Two anodised aluminium tubes telescope in each thigh and shank of an exoskeleton, and a bearing is needed between them at the outer tube's lower end. That tube is 30 mm outside and bored to 27 mm for 24 mm from its end, with two slits that a lever collar squeezes shut. The inner tube is 25 mm. It must slide freely with the lever open and be gripped without rattle when it is closed. The collar has a lip of 25.6 mm bore that passes 1 mm below the tube's end, and a keeper screw whose 4 mm tip stands 13 mm from the axis, 7.5 mm above the end. Sideways load reaches about 2 kN. There is grit and no grease, and users will replace the part themselves; 400 are needed a year.

Sliding dry on anodised aluminium suggests acetal, turned from bar. The bore is 25.1 mm, which leaves 0.1 mm for free sliding, and the outside is 26.95 mm to drop into the 27 mm seat. Over 24 mm of length, 2 kN makes only 3.3 MPa on the inner tube.

A closed ring would resist the clamp, so one slit 5 mm wide runs the full length and the wall can close on the tube. The same slit gives the keeper's tip its place, which stops the sleeve from turning. It also lets a worn sleeve be sprung off the tube sideways.

A flange 1 mm thick and 29.8 mm across lies between the outer tube's end and the collar's lip. It holds the sleeve both ways without glue. The upper outside edge is tapered so that it enters the bore easily.

The model, in build123d:

```python
"""Sleeve. The keeper's tip stands in its slit. It is sprung off the slide when worn."""

from build123d import *

OUTER_D = 30
EDGE = 1  # length of the taper at the upper end
SLEEVE_D, SLEEVE_L, SLEEVE_FLANGE, SLEEVE_BORE, SLEEVE_SLIT = 27, 24, 1, 25.1, 5


def half_section(points, plane=Plane.XZ):
    """The face (radius, height) that a round piece is revolved from."""
    return plane * Face(Wire.make_polygon(points))


def sleeve_profile():
    r = (SLEEVE_D - 0.05) / 2
    return [(r - 0.3, SLEEVE_L), (r, SLEEVE_L - EDGE), (r, 0), (OUTER_D / 2 - 0.1, 0), (OUTER_D / 2 - 0.1, -SLEEVE_FLANGE)]


with BuildPart() as sleeve:
    revolve(half_section(sleeve_profile() + [(SLEEVE_BORE / 2, -SLEEVE_FLANGE), (SLEEVE_BORE / 2, SLEEVE_L)]), Axis.Z)
    with Locations((0, OUTER_D / 2, 0)):
        Box(SLEEVE_SLIT, OUTER_D, 4 * SLEEVE_L, mode=Mode.SUBTRACT)

result = sleeve.part
```
